Air and dirt enter a robot vacuum's lift-out bin through an upright duct, and the joint between the two must not leak. The duct ends in a flat rim round an opening of 60 × 13 mm with 3 mm corners; the rim is 3 mm wide. The seated bin's flat underside lies 2.0 mm above it. Suction is about 1 kPa. Only weight and friction, 4.5 N together, hold the bin down, so the seal must lift it with far less. The bin is taken out every few days. One seal goes into each of 80,000 robots a year.

The gap is fixed at 2 mm, but it varies with two large mouldings, so the seal has to be soft. I take self-adhesive foam 3 mm thick, squeezed by a third. It still touches if the gap grows by half a millimetre.

The band is 3 mm wide, as wide as the rim, and its inner edge follows the opening, so no foam hangs in the dirt's way. Its area is about 450 mm². Soft foam presses with about 2.5 kPa at this squeeze, which gives 450 × 0.0025 = 1.1 N, a quarter of what holds the bin down. A stiffer foam of 10 kPa would match the 4.5 N and float the bin. The frame is die-cut in one piece, so it has no joints at the corners to leak.

The part in build123d (millimetres):

```python
"""Throat seal."""

from build123d import *

WALL = 3
THROAT_HALF = 30
THROAT_Y = (-81, -68)
FOAM_T = 3
FILTER_HALF = 49
FILTER_Z = (41, 70.8)
SEALS = {"throat": (2 * THROAT_HALF, THROAT_Y[1] - THROAT_Y[0], 3, WALL), "filter": (2 * FILTER_HALF - 4, FILTER_Z[1] - FILTER_Z[0] - 4, 1.5, 4.5)}  # opening, its corners, band


def foam_frame(width, height, radius, band):
    with BuildPart() as seal:
        with BuildSketch():
            RectangleRounded(width + 2 * band, height + 2 * band, radius + band)
            RectangleRounded(width, height, radius, mode=Mode.SUBTRACT)
        extrude(amount=FOAM_T)
    return seal.part


result = foam_frame(*SEALS['throat'])
```
